Two pallet chain conveyors stand end to end, and pallets of up to 1,000 kg cross the gap on one idle roller per strand. We need the piece that holds one end of that roller and links the two beams. One sits on each side of three strands, so 240 a year.

Datum: the middle of the gap, at chain-top level. The beams' end axles lie 57.5 mm to either side and 36 mm down, with M8 threads in their ends. The roller is 22 mm across; its axis lies 11 mm down, and its axle has M6 threads in its ends. The piece lies against the beams' flat sides. Nothing may stand above the chain top. A roller can see a third of the pallet, 3.3 kN, shared by two of these pieces. The hall is damp.

All three fixing points lie in one plane, so a flat plate does the job: 4 mm S235, laser-cut and zinc-plated against the damp, with no fold.

Half a roller's load is 1,670 N in the middle of a 115 mm span, or 48 N m. The plate is 63 mm high there. Through the roller's hole the modulus is still about 2 cm³, so the stress is about 24 N/mm².

The top rises to a crest about 22 mm wide, 2 mm below the chain top, because the roller's axis is only 11 mm down and its hole needs metal above it. From the crest the edge slopes down to the ends, which stand 21 mm below the chain top. The plate runs 18 mm past each axle. Holes are 9 mm for M8 and 6.6 mm for M6. The outline is symmetrical, so one piece fits both sides of every strand.

CAD program (OpenSCAD, mm):

```openscad
// Joint cheek. x = 0 is the middle of the gap; z is measured from the floor, so the chain top, the brief's datum, lies at z = 320.

$fn = 96;

SIDES = [-1, 1];

// clearance holes, ISO 273
CLEAR_6 = 6.6;
CLEAR_8 = 9;

B12_HEIGHT = 16; // ISO 606
TRANSFER_D = 22;
CHAIN_TOP = 320;
SHORT_START = 110;
SHORT_LENGTH = 1440;
LONG_START = 1595;
IDLER_IN = 35;
IDLER_R = 28;
IDLER_Z = CHAIN_TOP - B12_HEIGHT / 2 - IDLER_R;
CHEEK_T = 4;
CHEEK_LOW = 255;
CHEEK_HIGH = 318;
TRANSFER_Z = CHAIN_TOP - TRANSFER_D / 2;

JOINT_SPAN = LONG_START - SHORT_START - SHORT_LENGTH + 2 * IDLER_IN;

function xy(corner) = [corner[0], corner[1]];
function unit(v) = v / norm(v);

// Centre of the arc that rounds corner p between its neighbours a and b.
function arc_centre(a, p, b) =
    let (u = unit(xy(a) - xy(p)), v = unit(xy(b) - xy(p)))
    xy(p) + p[2] * (u + v) / abs(cross(u, v));

// A convex polygon; the third number rounds that corner.
module outline(corners) {
    n = len(corners);
    hull()
        for (i = [0 : n - 1])
            translate(arc_centre(corners[(i + n - 1) % n], corners[i], corners[(i + 1) % n]))
                circle(r = corners[i][2]);
}

module joint_cheek() {
    half = JOINT_SPAN / 2 + 18;
    rotate([90, 0, 0])
        linear_extrude(height = CHEEK_T, center = true)
            difference() {
                outline([
                    [-half, CHEEK_LOW, 5],
                    [half, CHEEK_LOW, 5],
                    [half, IDLER_Z + 15, 5],
                    [12, CHEEK_HIGH, 8],
                    [-12, CHEEK_HIGH, 8],
                    [-half, IDLER_Z + 15, 5]
                ]);
                translate([0, TRANSFER_Z])
                    circle(d = CLEAR_6);
                for (s = SIDES)
                    translate([s * JOINT_SPAN / 2, IDLER_Z])
                        circle(d = CLEAR_8);
            }
}

joint_cheek();
```
